A robot's cable bundle, 34 mm across in its sleeve, loops freely round the shoulder joint. At each end of the loop it needs a support that holds it off the casting. One design serves both ends.

- Mounting: a milled flat face with two M6 threads 32 mm apart. Datum: the midpoint between them.
- The bundle passes 40 mm above the face, parallel to it and square to the line of the screws.
- The support's plane may stand 20 to 30 mm from that line.
- At one end the bundle is gripped by a rubber grommet with a lip of 51 mm, at the other it turns in a split bush with a flange of 50 mm. Both snap into a 44 mm hole in a 3 mm wall.
- Load: about 1 kg of cable, jerked at up to 5 g, so 50 N in any direction.
- Exposed to coolant mist.
- 3,000 a year, two per robot.

The grommet and the bush both want a 3 mm wall, and that settles the sheet. An L of 3 mm DC01, laser-cut, bent once and powder-coated, gives the foot and the upright in one piece.

The upright's outer face stands 25 mm from the screws, so an M6 head and its key have room before the bend, which has a 3 mm inside radius. The 44 mm hole is centred 40 mm up. The bracket is 58 mm wide and 69 mm high, which leaves 7 mm of metal beside and above the hole and backs the grommet's 51 mm lip all round. The two top corners are rounded to 20 mm, so the swinging bundle finds no sharp corner.

At 50 N, 40 mm up, the bend sees 2,000 N mm on a section modulus of 58 × 3² / 6 = 87 mm³. That is 23 MPa, far below the steel's yield, so no rib or gusset is needed.

The part in CadQuery (millimetres):

```python
"""Harness bracket."""

import cadquery as cq

PLATE = 3
M6_CLEAR = 6.6
BRACKET_WIDE, BRACKET_REACH, BRACKET_EYE, BRACKET_ROUND, BRACKET_BOLTS = 58, 25, 40, 20, [(0, -16), (0, 16)]
GROMMET_HOLE = 44


def angle_bar(heel, toe, high, y0, y1):
    """Plate bent up at x = toe (its outer face), with an inner radius of one thickness."""
    return (
        cq.Workplane("XZ", origin=(0, y1, 0))
        .moveTo(heel, 0)
        .lineTo(toe - 2 * PLATE, 0)
        .tangentArcPoint((toe, 2 * PLATE), relative=False)
        .lineTo(toe, high)
        .lineTo(toe - PLATE, high)
        .lineTo(toe - PLATE, 2 * PLATE)
        .tangentArcPoint((toe - 2 * PLATE, PLATE), relative=False)
        .lineTo(heel, PLATE)
        .close()
        .extrude(y1 - y0)
    )


BRACKET_HEEL, BRACKET_HIGH = -10, BRACKET_EYE + BRACKET_WIDE / 2

bolt_holes = cq.Workplane("XY", origin=(0, 0, -1)).pushPoints(BRACKET_BOLTS).circle(M6_CLEAR / 2).extrude(6)
grommet_hole = cq.Workplane("YZ", origin=(BRACKET_REACH - 5, 0, BRACKET_EYE)).circle(GROMMET_HOLE / 2).extrude(6)

bracket = (
    angle_bar(BRACKET_HEEL, BRACKET_REACH, BRACKET_HIGH, -BRACKET_WIDE / 2, BRACKET_WIDE / 2)
    .edges("|X")
    .edges(">Z")
    .fillet(BRACKET_ROUND)
    .cut(bolt_holes)
    .cut(grommet_hole)
)

result = bracket
```
